- Job: centre the last reducer of a robot (J6) on the wrist body. The reducer's own screws carry torque and tilt.
- Datum: the joint face between the two.
- Wrist side: a recess of 48 mm bore, 2 mm deep. In its floor, flush, ends a bearing of 16 mm outside diameter, whose outer ring should be kept from creeping out.
- Reducer side: a recess of 48 mm bore, 2 mm deep.
- Through the middle runs an 8 mm shaft with a hub 10.5 mm across on it, at up to 6,000 rpm.
- A 5 mm grease passage opens in the wrist's recess, 16 mm off the axis. Grease must get through to the reducer however the part is turned at assembly.
- Runs in grease, sealed from outside.
- Quantity: 4,000 a year.

Both parts have a recess and neither has a spigot, so a loose ring does the centring. It carries no torque, and 6061 bar, turned and then drilled in a jig, is enough.

The outside is 47.96 mm, a slide fit in both 48 mm bores. The two recesses together are 4 mm deep and the ring is 3.8 mm long, so the reducer seats on its face and never on the ring.

The bore is 13.5 mm. That clears the 10.5 mm hub by 1.5 mm all round, and past its 0.3 mm chamfer the ring's face still covers 0.95 mm of the bearing's outer ring.

Ten 7 mm holes lie on a 32 mm circle, in line with the grease passage. The webs between them are 2.9 mm and the passage is 5 mm wide, so at the worst angle it still opens into two holes. Nobody has to clock the ring.

The part in CadQuery (millimetres):

```python
"""J6 pilot ring. z = 0 is its end on the floor of the wrist's recess, 2 mm below the joint face; z points to the reducer."""

import cadquery as cq

PLAY = 0.04
REDUCER_17_PILOT = 48  # flat type
PILOT_RING = 4
GREASE_WAY_Y = -16

outside = REDUCER_17_PILOT - PLAY
bore = 13.5
length = PILOT_RING - 0.2

# a plain ring, with a lead-in chamfer on each corner
ring = (
    cq.Workplane("XY")
    .circle(outside / 2)
    .circle(bore / 2)
    .extrude(length)
    .edges("%CIRCLE")
    .chamfer(0.3)
)

# grease holes
grease_holes = (
    cq.Workplane("XY")
    .polarArray(-GREASE_WAY_Y, 0, 360, 10)
    .circle(7 / 2)
    .extrude(PILOT_RING)
)

result = ring.cut(grease_holes)
```
